- Turns a display table from a small gear motor, and lets the table be lifted off by hand.
- Datum: the turning axis; z = 0 is the table's underside.
- Table: 10 mm acrylic with a 5.1 mm centre hole, held by an M4 cap nut and a 0.8 mm washer on top. Two 3.4 mm holes, 6.5 mm deep, are at radius 13 for pins.
- Motor shaft: 7 mm in diameter, tip at z = -5. Its top 9 mm has a flat 3 mm from the axis, facing at right angles to the line through the pin holes.
- A ball bearing with a 17 mm bore lies in the base from z = -19 to -14.
- Rollers elsewhere carry the table. No weight may reach the shaft, even if the base sheet is 1 mm thin.
- Torque 0.4 N m, peak 0.6. Side push 10 N.
- 2.5 rpm, indoors. One needed yearly.

The hub must drive, centre and lift off, yet carry no weight.

A D-shaped socket drops over the shaft with 0.1 mm of play on the round and on the flat. Its corners are rounded to 1.6 mm for the cutter, which leaves only 0.025 mm at the two edges of the shaft's flat; if it binds there, break those edges by 0.2 mm. It is 16 mm deep from the lower end at z = -19, so its floor is at -3 and 2 mm stays free above the shaft's tip. The mouth is bored to 8 mm for the first 6.5 mm, which clears the shoulder where the flat begins. About 6.5 mm of flat drives. The edge of the flat, 1.8 mm out, bears on a rounded corner, whose slant cuts the lever to about 0.9 mm. At 0.6 N m it pushes with 0.6 / 0.0009 = 667 N; on a band 1 mm wide that is 103 MPa, safe in 6061-T6.

The body is 16.96 mm in diameter and slides into the bearing, which keeps side pushes off the motor.

A 36 mm flange, 4 mm thick, spreads the clamping on the acrylic. Pins in its two 3 mm holes take the torque: 0.6 / 0.026 = 23 N each. The 5 mm spigot centres the table and stops at 8.2 mm, below its top, so the cap nut clamps the sheet.

It is turned from both ends; socket and pin holes are milled in one set-up, which keeps them aligned.

The part in CadQuery (millimetres):

```python
"""Table hub. The flange's face is z = 0; an M4 stud stands on the spigot. It slides into the centre bearing, and the table is turned until it drops over the shaft's flat."""

import math

import cadquery as cq

ACRYLIC = 10
BASE_Z = 23
BEARING = (8, 22, 7)
AXLE_RISE = 3
DISC_Z = BASE_Z + ACRYLIC + AXLE_RISE + BEARING[1] / 2
SHAFT = (7, 19)
SHAFT_FLAT = 3
CENTRE_BEARING = (17, 26, 5)
HUB_BODY = (CENTRE_BEARING[0] - 0.04, DISC_Z - BASE_Z - ACRYLIC + CENTRE_BEARING[2])
HUB_FLANGE, HUB_SPIGOT, HUB_STUD = (36, 4), (5, 9.7), 5
HUB_MOUTH = (8, 6.5)
HUB_DEPTH = 16
HUB_PLAY = 0.1
PIN = (3, 10)
DOWEL_AT = 13


def turned(*outline):
    """A solid of revolution about z from (radius, height) points."""
    return cq.Workplane("XZ").polyline(outline).close().revolve(360, (0, 0, 0), (0, 1, 0))


HUB_PILOT, STUD_ROOT, STUD_TIP = 2 * SHAFT_FLAT, HUB_SPIGOT[1] - 1.5, HUB_SPIGOT[1] + HUB_STUD
HUB_INSIDE = [(r, depth - HUB_BODY[1]) for r, depth in ((HUB_MOUTH[0] / 2 + 1, 0), (HUB_MOUTH[0] / 2, 1), (HUB_MOUTH[0] / 2, HUB_MOUTH[1]), (HUB_PILOT / 2, HUB_MOUTH[1] + 1))]
HUB_BELOW = [(HUB_BODY[0] / 2 - 0.6, -HUB_BODY[1]), (HUB_BODY[0] / 2, 1 - HUB_BODY[1]), (HUB_BODY[0] / 2, -HUB_FLANGE[1]), (HUB_FLANGE[0] / 2, -HUB_FLANGE[1])]
HUB_ABOVE = [(1.5, STUD_TIP), (2, STUD_TIP - 0.5), (2, STUD_ROOT), (HUB_SPIGOT[0] / 2 - 0.3, STUD_ROOT), (HUB_SPIGOT[0] / 2, STUD_ROOT - 0.3), (HUB_SPIGOT[0] / 2, 0), (HUB_FLANGE[0] / 2, 0)]


def hub_socket():
    """The D-shaped socket, its two corners rounded."""
    radius, flat, corner = SHAFT[0] / 2 + HUB_PLAY, SHAFT_FLAT + HUB_PLAY, 1.6
    # centre of the upper corner's arc, and where that arc meets the round
    cx = flat - corner
    cy = math.sqrt((radius - corner) ** 2 - cx**2)
    scale = radius / (radius - corner)
    x, y = cx * scale, cy * scale
    return (
        cq.Workplane("XY", origin=(0, 0, -HUB_BODY[1]))
        .moveTo(flat, -cy)
        .lineTo(flat, cy)
        .tangentArcPoint((x, y), relative=False)
        .threePointArc((-radius, 0), (x, -y))
        .tangentArcPoint((flat, -cy), relative=False)
        .close()
        .extrude(HUB_DEPTH)
    )


dowel_holes = (
    cq.Workplane("XY")
    .pushPoints([(0, DOWEL_AT), (0, -DOWEL_AT)])
    .circle(PIN[0] / 2)
    .extrude(-HUB_FLANGE[1])
)

hub = (
    turned((0, HUB_INSIDE[-1][1]), *HUB_INSIDE[::-1], *HUB_BELOW, *HUB_ABOVE[::-1], (0, STUD_TIP))
    .cut(hub_socket())
    .cut(dowel_holes)
)

result = hub
```
